- Holds a toy's two front wheels and swivels by itself: straight ahead when driven forward, 45 degrees round in reverse.
- Datum: the swivel axis, and the ceiling of a round well, depths down in millimetres. The floor is at depth 14.5.
- The well is 23.7 across at its ceiling. A 5.1 hole, 2.65 long, rises from the ceiling, its mouth chamfered to 5.7. A 2 mm drive shaft turns in its middle.
- Stops: two blocks behind, beyond 10.65 radius, down to depth 1.5. Their faces lie 1.2 off radial lines 45 degrees apart.
- A gear on the shaft: hub top at depth 1.7, teeth 8.8 across from 2.8 to 4.8.
- Axle: 2 x 22, at depth 8.25. The drive wheel, 12.5 across, lies 3.5 to 8.4 left of the axis. A free roller, 12.5 by 2.4, goes on the right.
- A child leaning puts up to 50 N on the pair.
- Fitted from below, by hand. 200,000 a year.

The piece must swivel in plastic, let a steel shaft spin inside it and snap over an axle. Acetal does all three, and injection moulding makes it in one.

A disc 20.8 mm across hangs just under the ceiling. Its 5 mm collar turns in the hole and has a 2.1 mm bore for the shaft. A raised ring, 7 mm across, takes the weight: 50 N on about 13 mm² is 4 MPa, and the small radius keeps friction from holding the swivel. A lug 2.4 mm wide meets the stops' faces at 0 and 45 degrees.

Two ears, 17 mm apart inside, end in forks. The axle snaps past a 1.7 mm throat into a 1.95 mm seat from below, and the floor's push only seats it deeper. If it slides, the well's wall stops it while it is still in both ears.

A low wall round the gear is open toward the drive wheel. Its back stands 0.1 mm from the roller and keeps it out at its ear.

CAD program (CadQuery, mm):

```python
"""Carrier. About the swivel axis: collar and thrust shoulder above the disc, the stop lug behind, the gear's cup and two forked ears below.
X runs forward, Y to the left and Z up from the floor; the well's ceiling is at Z = 14.5, so a depth is 14.5 - Z."""

import math
import cadquery as cq

DRAFT = 0.75
WELL_D = 24
WELL_TOP = 14.5
WHEEL_D = 12.5
AXLE_D = 2
AXLE_Z = WHEEL_D / 2
EAR_Y = 8.5
EAR_T = 1.4
EAR_HALF = 4.2
CARRIER_D, CARRIER_Z, CUP_D, CUP_Z = 20.8, 12.9, 11.6, 10.4
EAR_R, EAR_THROAT = 2.6, 1.7  # the ears are forks; the axle snaps in from below, and the floor presses it home
COLLAR_D, THRUST_D, LUG_W = 5, 7, 2.4
RUN = 0.1
PLAY = 0.1
PRESS = 0.05
SHAFT_D = 2
SLIDE_Z = 17.25
PLATE = 1.2

top = CARRIER_Z + PLATE

# the ears, drafted toward their tips
y0, y1 = EAR_Y - 0.1, EAR_Y + EAR_T + 0.1
slope = CARRIER_Z * math.tan(math.radians(DRAFT))
ears = (
    cq.Workplane("YZ")
    .polyline([(y0, CARRIER_Z), (y1, CARRIER_Z), (y1 - slope, 0), (y0 + slope, 0)])
    .close()
    .extrude(EAR_HALF + 1, both=True)
    .mirror("XZ", union=True)
)

# their outline from the side: round about the axle, with tangents up to the disc
shoulder = CARRIER_Z - 0.1
rise = shoulder - AXLE_Z
angle = math.atan2(rise, EAR_HALF) - math.acos(EAR_R / math.hypot(EAR_HALF, rise))
tx, tz = EAR_R * math.cos(angle), AXLE_Z + EAR_R * math.sin(angle)
side = (
    cq.Workplane("XZ")
    .moveTo(-EAR_HALF, CARRIER_Z + 0.1)
    .lineTo(EAR_HALF, CARRIER_Z + 0.1)
    .lineTo(EAR_HALF, shoulder)
    .lineTo(tx, tz)
    .threePointArc((0, AXLE_Z - EAR_R), (-tx, tz))
    .lineTo(-EAR_HALF, shoulder)
    .close()
    .extrude(CARRIER_D, both=True)
)
tip_r = (CARRIER_D - 0.2) / 2
envelope = cq.Solid.makeCone(tip_r, tip_r + CARRIER_Z * math.tan(math.radians(0.45)), CARRIER_Z)
ears = ears.intersect(side).intersect(cq.Workplane(obj=envelope))

# disc, stop lug, thrust shoulder and collar
lug_l = WELL_D / 2 - 0.45
head = (
    cq.Workplane("XY", origin=(0, 0, CARRIER_Z))
    .circle(CARRIER_D / 2)
    .extrude(PLATE)
    .moveTo(-lug_l / 2, 0)
    .rect(lug_l, LUG_W)
    .extrude(PLATE)
    .moveTo(0, 0)
    .circle(THRUST_D / 2)
    .extrude(WELL_TOP - CARRIER_Z)
    .moveTo(0, 0)
    .circle(COLLAR_D / 2)
    .extrude(SLIDE_Z - PLAY - CARRIER_Z)
    .faces(">Z")
    .edges()
    .chamfer(0.3)
)

# open toward the drive wheel; its back keeps the roller in place
cup = (
    cq.Workplane("XY", origin=(0, 0, CUP_Z))
    .circle(CUP_D / 2)
    .circle(CUP_D / 2 - 0.95)
    .extrude(CARRIER_Z - CUP_Z)
    .moveTo(0, 2.6 + CUP_D / 2)
    .rect(CUP_D, CUP_D)
    .cutBlind(CARRIER_Z - CUP_Z)
)

half = EAR_THROAT / 2
fork = (
    cq.Workplane("XZ", origin=(0, 0, AXLE_Z))
    .circle((AXLE_D - PRESS) / 2)
    .extrude(CARRIER_D, both=True)
    .polyline([(half, 0), (-half, 0), (-half, -0.9), (-half - 0.5, -EAR_R), (half + 0.5, -EAR_R), (half, -0.9)])
    .close()
    .extrude(CARRIER_D, both=True)
)

# the bore for the drive shaft, with a lead-in at its lower end
carrier = (
    ears.union(head)
    .union(cup)
    .faces(">Z")
    .workplane(origin=(0, 0, 0))
    .hole(SHAFT_D + RUN)
    .edges(cq.selectors.NearestToPointSelector((0, 0, CARRIER_Z)))
    .chamfer(0.15)
    .cut(fork)
)

result = carrier
```
